Close the servo opening in the left side of a tail fin, and let the servo's arm out through it.

Measure from the point where the servo's shaft leaves the top of its case; the shaft runs up the fin on its centre plane. The opening reaches 34 mm down, 12.5 mm up, 17 mm forward and 31.5 mm aft, with 4 mm corners. The fin's outer surface is about 14 mm from the centre plane at the front edge, 13.5 at the shaft and 12 at the rear. Round the opening a ledge 1.2 mm wide lies 1.3 mm below that surface.

The arm is 1.5 mm thick and about 5 mm wide where it crosses the surface. It moves in a plane 4.25 mm above the datum, square to the shaft, and swings 25° each way from straight out. Outside the fin, 21 mm from the shaft, the clevis of the rudder's push rod clips onto it. Airspeed reaches 45 m/s, in rain and sun. Water in the fin runs out by a drain at the foot of the tail. The cover comes off for service, without tools if possible. 24 a year.

At 45 m/s a step in the fin's surface costs drag, so the cover has to follow a shallow double curve. I print it in nylon with the fin's own surface outside, and paint it against the sun. It is a little under 1.3 mm thick, so it sits flush on the ledge. A gap of 0.3 mm all round lets it drop in after painting.

It is held by tape over the seam, which peels off for service. The push rod's clevis has to be unclipped from the arm first, because the slot is closed all round and can't pass the rod. The tape keeps rain out of the seam only: the slot stays open, with about 110 mm² against the seam's 55. Rain that comes in there runs out by the drain, but it wets the servo on its way, so the servo and its plug must be sealed against spray. Screws would need bosses that the narrow ledge has no room for.

The arm crosses the surface 13.5 mm from its shaft, so 25° moves it 6.3 mm each way. With half its width that makes about 9 mm. The slot runs 11.5 mm each way and is 5 mm wide, which leaves room for the arm's play without opening more of the fin than needed.

The model, in CadQuery:

```python
"""Rudder servo cover. The origin is the brief's datum; x runs down the fin, y forward, and the outside faces -z."""

import math
import cadquery as cq

BOND = 0.195
BODY = [  # y, keel, crest, height of the widest line, half width, half width of the fin, fullness
    (-1128, 28, 658, 66, 2.2, 2, 2.2),
    (-1118, 19, 641, 61, 3.6, 3.1, 2.2),
    (-1100, 14, 611, 57, 6, 5.1, 2.2),
    (-1050, 17, 528, 55, 12.5, 10.3, 2.1),
    (-1000, 19, 444, 55, 17.5, 14.3, 2),
    (-950, 20, 360, 56, 21.5, 16.5, 2),
    (-900, 21, 276, 57, 24.5, 17.5, 2),
    (-850, 22, 193, 58, 27, 18.5, 2),
    (-815, 22, 154, 59, 28.5, 20.5, 2),
    (-780, 23, 134, 60, 30, 24, 2),
    (-730, 23, 118, 61, 31.5, 29, 2),
    (-650, 25, 106, 63, 33.5, 33.5, 2),
    (-550, 25, 108, 66, 37, 37, 2.05),
    (-450, 24, 116, 70, 42, 42, 2.1),
    (-360, 23, 127, 75, 47, 47, 2.15),
    (-270, 20, 142, 80, 53, 53, 2.2),
    (-170, 16, 153, 82, 58, 58, 2.25),
    (-40, 8, 157, 79, 61, 61, 2.3),
    (60, 2, 154, 73, 61, 61, 2.3),
    (140, 0, 145, 67, 58, 58, 2.3),
    (200, 3, 133, 62, 52, 52, 2.3),
    (250, 10, 117, 58, 44, 44, 2.25),
    (300, 19, 94, 54, 33, 33, 2.1),
    (332, 26, 75, 51, 24.5, 24.5, 2),
]
FIN_BLEND = 42
BODY_WALL = 1.12
RUDDER_LINE = ((-1048, 106), (-1060, 339))
RUDDER_HORN_AT = 110
LINK_X = 4.25
RUDDER_REACH = 64
WING_BAY = ((-34, 12.5), (-31.5, 17))


def steps(a, b, count):
    return [a + (b - a) * k / count for k in range(count + 1)]


def along(rows, s):
    """The row at station s, on curves that pass through the given rows and never overshoot them."""
    k = max(min(sum(r[0] <= s for r in rows), len(rows) - 1), 1) - 1
    step = rows[k + 1][0] - rows[k][0]
    t, out = (s - rows[k][0]) / step, []
    for c in range(1, len(rows[0])):
        rate = [(rows[i + 1][c] - rows[i][c]) / (rows[i + 1][0] - rows[i][0]) for i in (max(k - 1, 0), k, min(k + 1, len(rows) - 2))]
        p, q = (2 * a * b / (a + b) * step if a * b > 0 else 0 for a, b in zip(rate, rate[1:]))
        out.append((1 + 2 * t) * (1 - t) ** 2 * rows[k][c] + t * (1 - t) ** 2 * p + t * t * (3 - 2 * t) * rows[k + 1][c] + t * t * (t - 1) * q)
    return out


def body_form(y, t):
    keel, crest, mid, wide, fin, n = along(BODY, y)
    v = -math.cos(math.pi * t)
    share = (mid - keel) / (crest - keel)
    z = keel + (crest - keel) * (1 + v) / 2 * (2 * share) ** ((1 - v) / 2)
    v = (z - mid) / (crest - mid if z > mid else mid - keel)
    return z, max(1 - abs(v) ** n, 0) ** (1 / n) * (fin + (wide - fin) * math.exp(-((max(z - mid, 0) / FIN_BLEND) ** 2)))


def sunk(form, s, t, depth):
    """The point that lies depth under the form's surface, in the plane of station s."""
    (u, h), (u0, h0), (u1, h1) = form(s, t), form(s, max(t - 0.001, 0)), form(s, min(t + 0.001, 1))
    if not depth:
        return u, h
    size = math.copysign(math.hypot(u1 - u0, h1 - h0), form(s, 1)[0] - form(s, 0)[0])
    nu, nh = (h1 - h0) / size, (u0 - u1) / size
    (ua, ha), (ub, hb) = form(s - 0.5, t), form(s + 0.5, t)
    depth *= min(math.hypot(1, (ub - ua) * nu + (hb - ha) * nh), 2.2)
    return u + depth * nu, h + depth * nh


def turning(test, a, b):
    """Where test turns true, between a (false) and b (true)."""
    for _ in range(24):
        a, b = (a, (a + b) / 2) if test((a + b) / 2) else ((a + b) / 2, b)
    return b


def span_of(form, s, depth):
    """The part of a section that still stands over the parting plane at that depth."""
    above = lambda t: sunk(form, s, t, depth)[1] > -1e-6
    ts = [k / 50 for k in range(51) if above(k / 50)]
    return ts[0] and turning(above, ts[0] - 0.02, ts[0]), 1 if ts[-1] == 1 else turning(above, ts[-1] + 0.02, ts[-1])


def curve(form, s, depth=0, count=28):
    a, b = span_of(form, s, depth)
    return [(u, h if h > 0.001 else 0) for u, h in (sunk(form, s, t, depth) for t in steps(a, b, count))]


def closed(*runs):
    """A wire through runs of points: a spline through each long run, and lines from one run to the next."""
    edges = []
    for run, then in zip(runs, runs[1:] + runs[:1]):
        if len(run) > 1:
            edges.append(cq.Edge.makeSpline(run, parameters=list(range(len(run)))))
        if (run[-1] - then[0]).Length > 0.001:
            edges.append(cq.Edge.makeLine(run[-1], then[0]))
    return cq.Wire.assembleEdges(edges)


BODY_IN = BODY_WALL + BOND


def body_solid(depth, y0, y1):
    """The fuselage from y0 to y1, less that depth all round."""
    halves = [[[cq.Vector(side * x, y, z) for z, x in curve(body_form, y, depth)][::side] for side in (1, -1)] for y in steps(y0, y1, 10)]
    return cq.Solid.makeLoft([closed(*pair) for pair in halves])


def fin_solid(depth):
    return body_solid(depth, BODY[0][0], -930)


def about(middle, size):
    return middle - size / 2, middle + size / 2


def oblong(x, y, radius):
    """A block with round corners, from z = -25 to 0."""
    return (
        cq.Workplane("XY", origin=((x[0] + x[1]) / 2, (y[0] + y[1]) / 2, -25))
        .rect(x[1] - x[0], y[1] - y[0])
        .extrude(25)
        .edges("|Z")
        .fillet(radius)
    )


RUDDER = cq.Location(
    cq.Plane(
        origin=(0, *RUDDER_LINE[0]),
        xDir=cq.Vector(0, *RUDDER_LINE[1]) - cq.Vector(0, *RUDDER_LINE[0]),
        normal=(-1, 0, 0),
    )
)
RUDDER_SERVO = RUDDER * cq.Location((RUDDER_HORN_AT - LINK_X, RUDDER_REACH, 0))  # drawn on the right, fitted on the left


def servo_cover(outer, room, bay, gap=0.3):
    """Flush in the skin and taped on, with a slot for a long arm."""
    x, y = ((low + gap, high - gap) for low, high in bay)
    return (
        oblong(x, y, 4 - gap)
        .intersect(cq.Workplane(obj=outer))
        .cut(oblong(about(LINK_X, 5), about(0, 23), 2))
        .cut(cq.Workplane(obj=room))
    )


outer, room = (fin_solid(depth).moved(RUDDER_SERVO.inverse) for depth in (0, BODY_IN - 0.05))

result = servo_cover(outer, room, WING_BAY).mirror("YZ")
```
